This cover closes the rear of a small servo motor over its encoder and carries the encoder's socket. Depths run rearward from the joint with the rear plate; x and y from the shaft's axis.

- Outline: 40 mm square, corners R2. Corners (-x, +y) and (+x, -y) stay clear beyond 12.4 mm from both centre lines, with R4 in the inner corner, for mounting screws.
- Rear plate: 35 mm spigot, 3.3 mm long, with O-ring; M2.5 threads at (-17.4, -9.8) and (17.4, 9.8); M3 screw tips stand out 0.6 mm at (16.3, 16.3) and (-16.3, -16.3).
- Inside: 30 mm board; leads reach 31 mm deep.
- Plug seat: y = 21.9, centred at x = 4, depth 17.5; plug base 20 mm along the axis, 17.5 across.
- Socket foot: 7.9 mm, with a 1.5 mm key 3.7 mm rearward.
- Four M2 screws, ±5.25 along and ±6.4 across, entering 2.4 mm.
- Length: 40 mm at most. IP65, 85 °C.
- 30,000 a year.

A closed, sealed box with an odd outline, 30,000 times a year, suits die casting in A380. Only the mouth, plug seat, socket window and holes are machined.

The room is 34.1 mm across behind its mouth, tapers by 1.6° and ends in a 2.5 mm floor. At 34.5 mm long the cover leaves 32 mm inside, enough for the leads. A 35 mm register, 4 mm deep, takes the spigot and its O-ring.

The plug stands on a solid plinth, formed by a slide. Its screw holes are 4.7 mm deep to the drill's point and stay blind, about 0.6 mm short of the room, so no water enters along the screws.

Two pockets, 5.8 mm square and 30 mm deep, core out the full corners outside the seal, and clear the M3 tips. The two cover screws run the whole length, outside the O-ring, and their heads sit in 2.1 mm notches in the rear face.

The part in build123d (millimetres):

```python
"""Encoder cover."""

import math
from build123d import *

SIDE, CORNER_R = 40, 2
RECESS_AT, RECESS_R, BLEND_R = 12.4, 4, 1.8  # two corners leave 7.6 across for the heads of ISO 4762 M4 mounting screws
FLANGE_L, HOUSING_L, PLATE_L, COVER_L = 6.5, 59.5, 6.5, 34.5
HOUSING_Z = -FLANGE_L
PLATE_Z = HOUSING_Z - HOUSING_L
COVER_Z = PLATE_Z - PLATE_L
FINE_DRAFT = 0.6
LEAD_IN = 0.3
COVER_REGISTER_D = 35
CORE_DRAFT, CAST_R = 4, 0.5
COVER_SCREWS = [(-17.4, -9.8), (17.4, 9.8)]
COVER_HOLE_D = 2.8
NOTCH_W = 5.8
NOTCH_DEPTH = 2.1
COVER_EDGE_R = 0.5
COVER_ROOM_D, COVER_ROOM_DRAFT, COVER_FLOOR_T, COVER_REGISTER_L = 34.3, 1.6, 2.5, 4
CORNER_CORE_FROM, CORNER_CORE_TO, CORNER_CORE_DEPTH = 12.6, 18.4, 30
ENCODER_Z = -90
ENCODER_SIDEWAYS = 4
PLINTH_H, PLINTH_RIM, PLINTH_DRAFT = 1.9, 0.2, 3
BLIND_THREAD_L, BLIND_DRILL_D, BLIND_DRILL_L = 3.5, 1.6, 4.2  # in the plinth
BASE_L = 20
BASE_W = 17.5
BASE_R = 3
HOOD_SCREWS = [(x, y) for x in (-5.25, 5.25) for y in (-6.4, 6.4)]
WINDOW_D = 8
KEY_AT = -3.7
KEY_NOTCH_D = 1.6
UP = (Align.CENTER, Align.CENTER, Align.MIN)
DOWN = (Align.CENTER, Align.CENTER, Align.MAX)


def lean(depth, angle):
    return depth * math.tan(math.radians(angle))


def half_section(*points):
    """A closed (radius, z) outline, to be revolved about z."""
    with BuildSketch(Plane.XZ) as section:
        with BuildLine():
            Polyline(*points, close=True)
        make_face()
    return section.sketch


def rounded_outline(corners):
    """A closed outline from (x, y, corner radius)."""
    points, arcs = [Vector(c[:2]) for c in corners], []
    for k, (corner, (_, _, radius)) in enumerate(zip(points, corners)):
        back, on = (points[k - 1] - corner).normalized(), (points[(k + 1) % len(points)] - corner).normalized()
        half = math.radians(back.get_angle(on)) / 2
        leg, crest = radius / math.tan(half), radius / math.sin(half) - radius
        arcs.append((corner + back * leg, corner + (back + on).normalized() * crest, corner + on * leg))
    edges = [e for before, arc in zip(arcs[-1:] + arcs, arcs) for e in (Edge.make_line(before[2], arc[0]), Edge.make_three_point_arc(*arc))]
    with BuildSketch() as outline:
        add(Face(Wire(edges)))
    return outline.sketch


def body_corners(recessed=True):
    h = SIDE / 2
    recess = [(-RECESS_AT, h, BLEND_R), (-RECESS_AT, RECESS_AT, RECESS_R), (-h, RECESS_AT, BLEND_R)]
    half = [(h, h, CORNER_R), *(recess if recessed else [(-h, h, CORNER_R)])]
    return half + [(-x, -y, r) for x, y, r in half]


def cast_pocket(sketch, depth, way, draft):
    """A pocket of a die casting: drafted, with a rounded floor."""
    with BuildPart() as pocket:
        extrude(sketch, depth, dir=(0, 0, way), taper=draft)
        fillet(pocket.edges().group_by(Axis.Z)[0 if way < 0 else -1], CAST_R)
    return pocket.part


def corner_cores():
    width, middle = CORNER_CORE_TO - CORNER_CORE_FROM, (CORNER_CORE_TO + CORNER_CORE_FROM) / 2
    with BuildSketch() as cores:
        with Locations((middle, middle), (-middle, -middle)):
            RectangleRounded(width, width, 2.2)
    return cores.sketch


def seat_plane(z, height, sideways=0):
    """A plug's frame on the top of a piece."""
    return Plane((sideways, height, z), x_dir=(0, 0, 1), z_dir=(0, 1, 0))


def socket_window(plane):
    with BuildSketch(plane) as window:
        Circle(WINDOW_D / 2)
        with Locations((KEY_AT, 0)):
            Circle(KEY_NOTCH_D / 2)
    return window.sketch


def hood_threads(plane):
    with BuildSketch(plane) as holes:
        with Locations(*HOOD_SCREWS):
            Circle(1)  # M2
    return holes.sketch


ENCODER_SEAT = seat_plane(ENCODER_Z - COVER_Z, SIDE / 2 + PLINTH_H, ENCODER_SIDEWAYS)


def cover_notches():
    with BuildSketch(Plane.XY.offset(NOTCH_DEPTH - COVER_L)) as notches:
        for x, y in COVER_SCREWS:
            with Locations((x + math.copysign(NOTCH_W / 2, x), y)):
                SlotOverall(2 * NOTCH_W, NOTCH_W)
    return notches.sketch


def cover_room(stock=0):
    depth, mouth = COVER_L - COVER_FLOOR_T, COVER_ROOM_D / 2
    with BuildSketch(Plane.XZ) as room:
        Polygon((0, stock), (0, -depth), (mouth - lean(depth, COVER_ROOM_DRAFT), -depth), (mouth + lean(stock, COVER_ROOM_DRAFT), stock), align=None)
        fillet(room.vertices().group_by(Axis.Y)[0].sort_by(Axis.X)[-1], 1.5)
    return room.sketch


def cover_body(stock=0):
    """The cover's outside, with the plinth on which the encoder plug stands."""
    with BuildPart() as body:
        extrude(Pos(0, 0, stock) * rounded_outline(body_corners()), COVER_L + stock, dir=(0, 0, -1), taper=FINE_DRAFT)
        fillet(body.edges().group_by(Axis.Z)[0], COVER_EDGE_R)
        with BuildSketch(ENCODER_SEAT.offset(-PLINTH_H - 1)):
            RectangleRounded(BASE_L + 4 * PLINTH_RIM, BASE_W + 4 * PLINTH_RIM, BASE_R + 2 * PLINTH_RIM)
        extrude(amount=PLINTH_H + 1 + stock, taper=PLINTH_DRAFT)
        fillet([edge for edge in body.edges(Select.LAST) if edge.bounding_box().max.Y < SIDE / 2], CAST_R)
    return body.part


register, drill = COVER_REGISTER_D / 2, BLIND_DRILL_D / 2
with BuildPart() as cover:
    add(cover_body())
    extrude(cover_notches(), NOTCH_DEPTH, dir=(0, 0, -1), taper=-CORE_DRAFT, mode=Mode.SUBTRACT)
    revolve(cover_room(), Axis.Z, mode=Mode.SUBTRACT)
    add(cast_pocket(corner_cores(), CORNER_CORE_DEPTH, -1, COVER_ROOM_DRAFT), mode=Mode.SUBTRACT)
    revolve(half_section((0, 0), (register + LEAD_IN, 0), (register, -2 * LEAD_IN), (register, -COVER_REGISTER_L), (0, -COVER_REGISTER_L)),
            Axis.Z, mode=Mode.SUBTRACT)
    with Locations(*COVER_SCREWS):
        Hole(COVER_HOLE_D / 2)
    extrude(socket_window(ENCODER_SEAT), -SIDE / 4, mode=Mode.SUBTRACT)
    extrude(hood_threads(ENCODER_SEAT), -BLIND_THREAD_L, mode=Mode.SUBTRACT)
    with Locations(ENCODER_SEAT), Locations(*[(x, y, -BLIND_DRILL_L) for x, y in HOOD_SCREWS]):
        Cylinder(drill, BLIND_DRILL_L, align=UP, mode=Mode.SUBTRACT)
        Cone(0, drill, lean(drill, 31), align=DOWN, mode=Mode.SUBTRACT)

result = cover.part
```
